A compression spring loads the detent of an indexing table, and one design of seat is to serve both of its ends, two a machine or 600 a year. The spring measures 22 mm outside and 17 mm inside, is wound from 2.5 mm wire and pushes with up to 135 N, while one end swings 6 degrees with its lever. That end's seat goes into an M6 thread through the lever, which is 26 mm wide there; the other goes into an M6 thread through a fixed 5 mm lug, where it must stand about 4 mm off, be adjustable with a spanner and lock with a 5.2 mm nut behind, above a base plate 16 mm from the spring's axis.

Hexagon bar of 22 mm gives the spring a full seat and the spanner its flats without any milling. Its corners reach 12.7 mm from the axis, so the seat turns freely, 3.3 mm above the base plate. The hexagon is 4 mm thick.

A 16 mm pilot, 7 mm long, keeps the spring in place. It has 0.5 mm of room all round and a 2 mm chamfer, so the coils can follow the lever's swing without catching on its edge.

The M6 stem is 18 mm long. At the lug, 4 mm of stand-off, 5 mm of lug and 5.2 mm of nut use 14.2 mm, and the rest is left for adjustment; in the lever it stays inside the 26 mm. A relief of 4.4 mm at the shoulder lets the seat screw down flat, and there the plain compression is 135 N / 15.2 mm² = 9 MPa. Free-cutting steel suits a part that is all turning and thread; it is zinc plated.

The model, in OpenSCAD:

```openscad
// Spring seat.

$fn = 96;

SEAT_FLATS = 22;
SEAT_T = 4;
SEAT_PILOT_D = 16;
SEAT_PILOT_L = 7;
SEAT_PILOT_CHAMFER = 2;
SEAT_STEM = 18;
SEAT_STEM_D = 6;
PITCH = 1;
RELIEF = [4.4, 2];  // groove at a thread's end: diameter, width
eps = 0.01;


module hexagon(flats, z0, z1) {
    translate([0, 0, z0])
        linear_extrude(z1 - z0)
            circle(d = flats / cos(30), $fn = 6);
}


// A boss about z with a chamfered top edge.
module boss(d, z0, z1, c) {
    rotate_extrude()
        polygon([[0, z0], [d / 2, z0], [d / 2, z1 - c], [d / 2 - c, z1], [0, z1]]);
}


// A threaded stem under z = 0, with a relief at its shoulder.
module stem(d, long) {
    neck = RELIEF[0];
    wide = RELIEF[1];
    tip = 0.75 * PITCH;
    rotate_extrude()
        polygon([
            [0, eps], [0, -long], [d / 2 - tip, -long], [d / 2, tip - long],
            [d / 2, -wide], [neck / 2, -wide], [neck / 2, eps]
        ]);
}


union() {
    hexagon(SEAT_FLATS, 0, SEAT_T);
    boss(SEAT_PILOT_D, SEAT_T - eps, SEAT_T + SEAT_PILOT_L, SEAT_PILOT_CHAMFER);
    stem(SEAT_STEM_D, SEAT_STEM);
}
```
